- Closes the chamber of a pesticide pump and separates the liquid from the motor, which drives the impeller by magnets through this wall.
- Datum: the chamber's joint face, z toward the motor.
- Chamber: 42 mm bore, with an O-ring of 42 x 2 mm in a step at its rim. Two screws of 3.5 mm, 32 mm either side of the axis, clamp motor and can.
- Motor: a flat flange with a blind bore, 26.6 mm across and 30 mm deep.
- Inside turn magnets of 21.4 mm, from z = 5 to 20, on a hub that ends at 21.7. The hub's other end carries the impeller, 36 mm across, with its back at z = -3.
- They run on a fixed 4 mm spindle that this piece holds; its end lies at z = 30. It is pulled toward the chamber with about 20 N.
- Pressure 1.5 bar.
- 60,000 a year.

Magnets pull through the wall, so it must be thin, and not metal, in which the turning field would cause losses and heat. Glass-filled polypropylene resists pesticide and moulds well at 1.5 mm. At 1.5 bar the wall sees only about 1.2 MPa.

The cup is 23.4 mm inside at its mouth and 22.8 mm at its end, the taper that the core needs, and at least 0.7 mm clear of the magnets. Outside it measures 26.4 mm at most, inside the motor's 26.6 mm.

The spindle has to stay true with one end held. It is pressed 8 mm deep into a 3.96 mm seat, and a boss on each side of the cup's end gives that depth. The outer one stops 1 mm short of the end of the motor's bore.

Pressure pushes the flange off with about 230 N. It is 3 mm thick and backed by the motor's own flange. A 41.6 mm spigot centres it in the chamber and keeps the O-ring in its step.

CAD program (build123d, mm):

```python
"""Pump can. Closes a pump chamber."""

import math
from build123d import *

VOLUTE_D = 53
VOLUTE_BORE = 42
PUMP_EAR = 32
CAN_T = 3
CAN_D = 26
CAN_BORE = 23
CAN_DEEP = 24
PUMP_PIN = 4
SIDES = (1, -1)
Z = Vector(0, 0, 1)
CUT = Mode.SUBTRACT


def tan(degrees):
    return math.tan(math.radians(degrees))


def outline(points, radius=0):
    """A flat face through points, with rounded corners."""
    face = Face(Wire.make_polygon([(x, y, 0) for x, y in points]))
    face = face if face.normal_at().Z > 0 else Face(Wire.make_polygon([(x, y, 0) for x, y in reversed(points)]))
    return face.fillet_2d(radius, face.vertices()) if radius else face


def belt(*discs):
    """The flat face that a belt round these discs (x, y, radius), listed anticlockwise, would enclose."""
    runs = []
    for (x0, y0, r0), (x1, y1, r1) in zip(discs, discs[1:] + discs[:1]):
        turn = math.atan2(y1 - y0, x1 - x0) - math.acos((r0 - r1) / math.hypot(x1 - x0, y1 - y0))
        out = Vector(math.cos(turn), math.sin(turn))
        runs.append((Vector(x0, y0) + out * r0, Vector(x1, y1) + out * r1))
    edges = []
    for (a, b), (c, _) in zip(runs, runs[1:] + runs[:1]):
        edges += [Edge.make_line(a, b), Edge.make_tangent_arc(b, (b - a).normalized(), c)]
    return Face(Wire(edges))


def pad(face, start, end, draft=0, mode=Mode.ADD, plane=Plane.XY):
    """Extrudes a flat face from one height on the plane to another; with draft it narrows on the way."""
    with BuildSketch(plane.offset(start)) as sketch:
        add(face)
    extrude(sketch.sketch, amount=end - start, taper=draft, mode=mode)


def post(at, along, d, length, draft=0, mode=Mode.ADD):
    """A round boss or hole, d across where it starts; with draft it narrows on the way."""
    plane = Plane(Vector(at), z_dir=Vector(along))
    add(Solid.make_cone(d / 2, d / 2 - length * tan(draft), length, plane) if draft else Solid.make_cylinder(d / 2, length, plane), mode=mode)


def spun(profile, mode=Mode.ADD, plane=Plane.XY):
    """Revolves a profile of (radius, height) about the plane's normal."""
    with BuildSketch(Plane(plane.origin, x_dir=plane.x_dir, z_dir=-plane.y_dir)) as sketch:
        add(outline(profile))
    revolve(sketch.sketch, Axis(plane.origin, plane.z_dir), mode=mode)


def pump_flange():
    return belt((-PUMP_EAR, 0, 5), (0, -0.5, VOLUTE_D / 2 - 0.5), (PUMP_EAR, 0, 5), (0, 0.5, VOLUTE_D / 2 - 0.5))


PIN_SEAT = CAN_DEEP + 6

r, spigot = CAN_BORE / 2, VOLUTE_BORE / 2 - 0.2
with BuildPart() as can:
    pad(pump_flange(), 0, CAN_T)
    spun([(0, 0), (spigot - 2, 0), (spigot - 2, -3), (spigot, -3), (spigot, 0), (spigot, 1), (CAN_D / 2 + 0.2, 1), (CAN_D / 2 + 0.2, CAN_T), (CAN_D / 2 - 0.1, CAN_DEEP + 1.8), (4.1, CAN_DEEP + 1.8), (4, PIN_SEAT + 2), (0, PIN_SEAT + 2)])
    spun([(0, 0), (r + 0.2, 0), (r - 0.1, CAN_DEEP), (4.1, CAN_DEEP), (4, CAN_DEEP - 2), (PUMP_PIN / 2 - 0.02, CAN_DEEP - 2), (PUMP_PIN / 2 - 0.02, PIN_SEAT), (0, PIN_SEAT)], CUT)
    for k in SIDES:
        post((k * PUMP_EAR, 0, 0), Z, 3.9, CAN_T, mode=CUT)

result = can.part
```
